- Closes the underside of a robot's hollow foot, so that dust stays out and loose wiring cannot hang down while the arm is carried.
- Sits in a round recess, 168.6 mm across and 3 mm deep, measured from the face that stands on the pedestal.
- The recess floor has four M3 threads, 8 mm deep, on a 159 mm circle at 45°, 135°, 225° and 315°.
- Nothing may stand out of the recess, or the foot would rock.
- It carries only its own weight and that of some cable. Indoors, IP54: a film of sealant that stays soft closes the joint between the cover and the recess floor.
- 1,000 are needed a year.

A flat disc is all this needs, so it is cut by laser from 5052 sheet. The sheet is 2.66 mm thick. In a 3 mm recess that leaves 0.34 mm to the pedestal, so the foot always stands on its own machined face.

The screw heads have to disappear too. An M3 countersink takes 1.66 mm of the thickness and leaves 1 mm of straight hole under it, so the head pulls on sound metal and lies flush.

The disc is 168 mm across, 0.3 mm smaller than the recess on each side, and drops in without fitting. At the screws about 1.1 mm of metal remains between the countersink and the edge. That is little, but the screws carry almost nothing.

CAD program (FreeCAD, mm):

```python
"""Foot cover. z = 0 is the face against the recess floor, and z runs down toward the pedestal."""

import FreeCAD as App
import Part
from FreeCAD import Vector
from math import cos, radians, sin

CLEARANCE = {2: 2.4, 2.5: 2.9, 3: 3.4, 4: 4.5, 5: 5.5, 6: 6.6, 8: 9, 10: 11}
COVER_R = 84
COVER_THICK = 2.66
COVER_SCREW_R = 79.5


def circle(r, count, turn=0):
    return [(r * cos(radians(turn + 360 * k / count)), r * sin(radians(turn + 360 * k / count))) for k in range(count)]


def countersunk_hole(d, depth, above=0.3):
    """For an ISO 10642 head that lies flush with z = 0."""
    head_r, r = 1.12 * d, CLEARANCE[d] / 2
    head = Part.makeCone(r, head_r + above, head_r + above - r, Vector(0, 0, r - head_r))
    shank = Part.makeCylinder(r, depth, Vector(0, 0, -depth))
    return head.fuse(shank)


COVER_SCREWS = circle(COVER_SCREW_R, 4, 45)

cover = Part.makeCylinder(COVER_R, COVER_THICK)
hole = countersunk_hole(3, COVER_THICK)
for x, y in COVER_SCREWS:
    cover = cover.cut(hole.translated(Vector(x, y, COVER_THICK)))

result = cover.removeSplitter()
Part.show(result)
```
